- When a 250 A, 415 V contact opens, an arc burns in its 9 mm gap. Four of these plates, at 3 mm pitch, must draw it in, divide it and cool it.
- They stand in a moulded cage. Datum: the inner face of the cage's back, on its centre line.
- The cage's cheeks have grooves 1.2 mm wide, with their bottoms 14.4 mm to each side and their mouths 14 mm from the back.
- The back is 2 mm thick. For each plate it has two openings, 3.2 x 1.2 mm, centred 9.5 mm to each side. Between them is a gas vent that reaches 6 mm to each side.
- The moving contacts pass through the plates. They come within 7 mm of the back and reach 8.8 mm to each side.
- The plates must stay put through 6,000 switching cycles.
- 576,000 a year.

Steel draws an arc toward itself because it carries the arc's magnetic field better than air. The plate is therefore soft steel, blanked from 1 mm strip and zinc-plated, and the 3 mm pitch leaves 2 mm of air between plates.

- **Shape:** a U, 28.6 mm wide and 14 high, that straddles the contacts. Its 22 mm throat leaves 2.2 mm on each side of them.
- **Yoke:** 4 mm high, which keeps it 3 mm from the contacts' ends. A vee, 3 mm wide and 1.5 deep, in its middle draws the arc in.
- **Fixing:** two 3 mm tabs pass through the cage's back and are spread to 4.2 mm behind it, wider than their 3.2 mm openings. Their inner edges are 8 mm from the middle, so they stay clear of the vent.

At 576,000 a year, a flat blank held by its own tabs saves a separate fastener for each plate.

CAD program (build123d, mm):

```python
"""Splitter plate, as it stands in the cage, with its tabs spread. They are blanked straight, 3 mm wide and 3.4 long."""

from build123d import *

SIDES = (1, -1)
SPLITTER_T = 1
SPLITTER_HALF = 14.3
SPLITTER_H = 14
SPLITTER_THROAT, SPLITTER_YOKE, SPLITTER_VEE = 11, 4, 1.5
STAKE_Y, STAKE_W, STAKE_H, STAKE_SPREAD = 9.5, 3, 1, 0.6  # tabs that hold a splitter plate
CAGE_BACK = 2


def outline(z, corners, r=0, plane=Plane.XY):
    with BuildSketch(plane.offset(z), mode=Mode.PRIVATE) as sketch:
        Polygon(*corners, align=None)
        if r:
            fillet(sketch.vertices(), r)
    return sketch.sketch


def staked_tab(x, root, way, width, grip):
    """A flat tenon that leaves y = root, passes the cage's back and is spread behind it."""
    face, half = root + way * grip, width / 2
    side = [(half, root), (half, face), (half + STAKE_SPREAD, face), (half + STAKE_SPREAD, face + way * STAKE_H)]
    return outline(0, ([(x + u, y) for u, y in side] + [(x - u, y) for u, y in reversed(side)])[::way])


def splitter_outline():
    """A U that straddles the moving contacts, with a vee that draws the arc in."""
    right = [(SPLITTER_HALF, 0), (SPLITTER_HALF, SPLITTER_H), (SPLITTER_THROAT, SPLITTER_H), (SPLITTER_THROAT, SPLITTER_YOKE),
             (SPLITTER_VEE, SPLITTER_YOKE)]
    return outline(0, right + [(0, SPLITTER_YOKE - SPLITTER_VEE)] + [(-x, y) for x, y in reversed(right)], 0.5)


with BuildPart() as plate:
    extrude(splitter_outline(), SPLITTER_T / 2, both=True)
    for s in SIDES:
        extrude(staked_tab(s * STAKE_Y, 0, -1, STAKE_W, CAGE_BACK), SPLITTER_T / 2, both=True)

result = plate.part
```
